Four of these feet carry a small kitchen machine of at most 1.5 kg and keep it from walking on a smooth worktop, so 400,000 are needed a year. Each is pushed by hand, without glue, into an 8 mm hole in a 2 mm plastic floor whose underside must stand 6 mm above the table, with 20 mm free around the hole's axis below and 10 mm of height free above the floor. The foot carries 2 to 4 N of weight, while a spinning head adds up to 8 N alternately up and down and 3 N sideways, 58 times a second.

At worst the shaking lifts with 8 N against only 2 N of weight, so friction alone can't hold this foot. It has to grip the table, and I make it a suction cup in soft silicone, compression moulded.

The cup is 33 mm across, with a hollow 30 mm wide and 2.5 mm deep at the middle. The hollow covers 707 mm², so holding the missing 6 N takes a pressure drop of under 9 kPa. That alone leaves nothing to press the lip down against the 3 N sideways. With a friction coefficient of 0.5 this takes another 6 N, so the cup must hold 12 N, at a drop of 17 kPa, still only a sixth of the air's pressure. The lip thins to 0.8 mm at its edge so that it follows the table. But the machine's weight presses so thin and soft a cup nearly flat, and with the shoulder only 6 mm up on the free foot, the floor would then stand up to 2.5 mm lower than the 6 mm asked for. So I set the shoulder 8.5 mm up, with the neck and button above it, and the weight brings the floor down to about 6 mm.

Above, an 8 mm neck fills the hole and a 12 mm button, 2 mm thick, holds behind the floor. The button runs on into a cone that narrows to 6 mm, which starts it through the hole by hand. A push won't take it further: the cone jams 1.3 mm into the 2 mm floor, and the solid button must still shrink from 12 to 8 mm while the push fattens it. So the cone's tip runs on into a tail, 6 mm thick and 15 mm long, of which 14 mm then stand above the floor. By this tail the button is pulled through by hand, which stretches it thinner. The tail and the hand need more than the 10 mm of height above the floor, so the feet go in before the floor is fitted to the machine. Dry silicone drags on plastic, so the button is first wetted with isopropyl alcohol, which dries off. The tail is then cut off at the cone's tip, and the 6 mm left above the floor fit the 10 mm that are free. Silicone is soft enough for the button to strip from the mould. On a rough table the suction will leak away.

The part in OpenSCAD (millimetres):

```openscad
// Foot.

$fn = 96;

WALL = 2;
FLOOR_Z = 6;
SINK = 2.5;  // the machine's weight presses the cup flat, so the free foot is this much higher
FOOT_D = 33;
FOOT_NECK_D = 8;
BUTTON_D = 12;
BUTTON_T = 2;
TAIL_L = 15;  // pulls the button through the floor and is then cut off

r = FOOT_D / 2;
neck = FOOT_NECK_D / 2;
shoulder = FLOOR_Z + SINK;
top = shoulder + WALL;

// hollow underside: a shallow dome, 2.5 high, level at the axis
dome_r = (pow(r - 1.5, 2) + pow(2.5, 2)) / (2 * 2.5);
dome_a = asin((r - 1.5) / dome_r);
dome_steps = 24;

rotate_extrude()
    polygon(concat(
        [
            [r - 1.5, 0], [r, 0], [r, 0.8], [7, 4.5], [6.5, shoulder], [neck, shoulder], [neck, top],
            [BUTTON_D / 2, top], [BUTTON_D / 2, top + BUTTON_T], [neck - 1, top + 3 * BUTTON_T],
            [neck - 1, top + 3 * BUTTON_T + TAIL_L], [0, top + 3 * BUTTON_T + TAIL_L], [0, 2.5]
        ],
        [
            for (i = [1 : dome_steps - 1])
                let (a = dome_a * i / dome_steps)
                [dome_r * sin(a), 2.5 - dome_r + dome_r * cos(a)]
        ]
    ));
```
